Fingers turn an M5 screw to bring a dial indicator its last few millimetres to the work. Design the grip for that screw.

- The screw is a standard hexagon type: head 8 mm across flats and 3.5 mm high, thread 30 mm long under the head.
- Measured from the head's underside along the thread, a spring ring begins at 15.4 mm in mid-travel. The screw moves up to 2.8 mm toward it.
- The end of a neighbouring sleeve passes 12 mm from the screw's axis.
- Turning takes about 0.2 N m at worst. The grip must not slip on the screw or come off.
- Fingers may be oily, and settings of a few degrees must be easy.
- 10,000 a year.

A grip moulded over the screw's head cannot slip or come off, and needs no assembly. ABS is stiff enough here.

The rim is 19.5 mm across, which leaves 2.25 mm to the sleeve. At that diameter 0.2 N m takes a finger force of about 10 N on each side. Thirty-six grooves along the rim help oily fingers.

The head lies inside a 12 mm neck, with at least 1.3 mm of plastic outside the hexagon's corners and 2.5 mm behind it. The neck and a collar 8 mm in diameter enclose the first 2.5 mm of the thread. About 10 mm still remains to the ring at the end of travel.

The broad rim is cored from the free side to 5.5 mm depth, because a solid disc would sink as it cools. The rim widens toward its top edge, where the mould parts, so both halves release.

The part in CadQuery (millimetres):

```python
"""Fine knob."""

import math

import cadquery as cq

FINE = 5
FINE_L = 30
FINE_HEAD = 8
FINE_HEAD_H = 3.5
THUMB_D, THUMB_RIM, THUMB_CONE, THUMB_NECK, THUMB_H, THUMB_COLLAR, THUMB_RIBS = 19.5, 5.5, 9.5, 12, 12.5, 8, 36
THUMB_SEAT = 11.5  # the bolt's head ends here


def turned(outline):
    points = [(0, outline[0][1]), *outline, (0, outline[-1][1])]
    return cq.Workplane("XZ").polyline(points).close().revolve(360, (0, 0, 0), (0, 1, 0))


def hexagon(flats, height):
    bevel = flats / 10
    return (
        cq.Workplane("XY")
        .polygon(6, flats / math.cos(math.pi / 6))
        .extrude(height)
        .intersect(turned([(flats / 2, 0), (flats / 2 + bevel, 0.6 * bevel), (flats / 2 + bevel, height - 0.6 * bevel), (flats / 2, height)]))
    )


def make_fine_screw():
    shank = turned([(1.9, -FINE_L), (FINE / 2, 0.6 - FINE_L), (FINE / 2, 0)])
    return hexagon(FINE_HEAD, FINE_HEAD_H).union(shank)


knob = turned([(THUMB_D / 2 - 0.6, 0), (THUMB_D / 2 - 0.1, 0.5), (THUMB_D / 2, THUMB_RIM), (THUMB_D / 2 - 0.5, THUMB_RIM), (THUMB_NECK / 2 + 0.4, THUMB_CONE), (THUMB_NECK / 2, THUMB_CONE),
               (THUMB_NECK / 2 - 0.1, THUMB_H - 0.5), (THUMB_NECK / 2 - 0.6, THUMB_H), (THUMB_COLLAR / 2, THUMB_H), (THUMB_COLLAR / 2 - 0.2, THUMB_H + 1.5)])

groove = cq.Solid.makeCone(0.55, 0.35, THUMB_RIM)
grooves = (
    cq.Workplane("XY")
    .polarArray(THUMB_D / 2, 180 / THUMB_RIBS, 360, THUMB_RIBS)
    .eachpoint(lambda loc: groove.moved(loc), useLocalCoordinates=True)
)
core = cq.Workplane(obj=cq.Solid.makeCone(THUMB_D / 2 - 2.5, THUMB_D / 2 - 5, THUMB_RIM))
screw = make_fine_screw().rotate((0, 0, 0), (1, 0, 0), 180).translate((0, 0, THUMB_SEAT))

result = (
    knob
    .cut(grooves)
    .cut(core)  # cored from below
    .cut(screw)
)
```
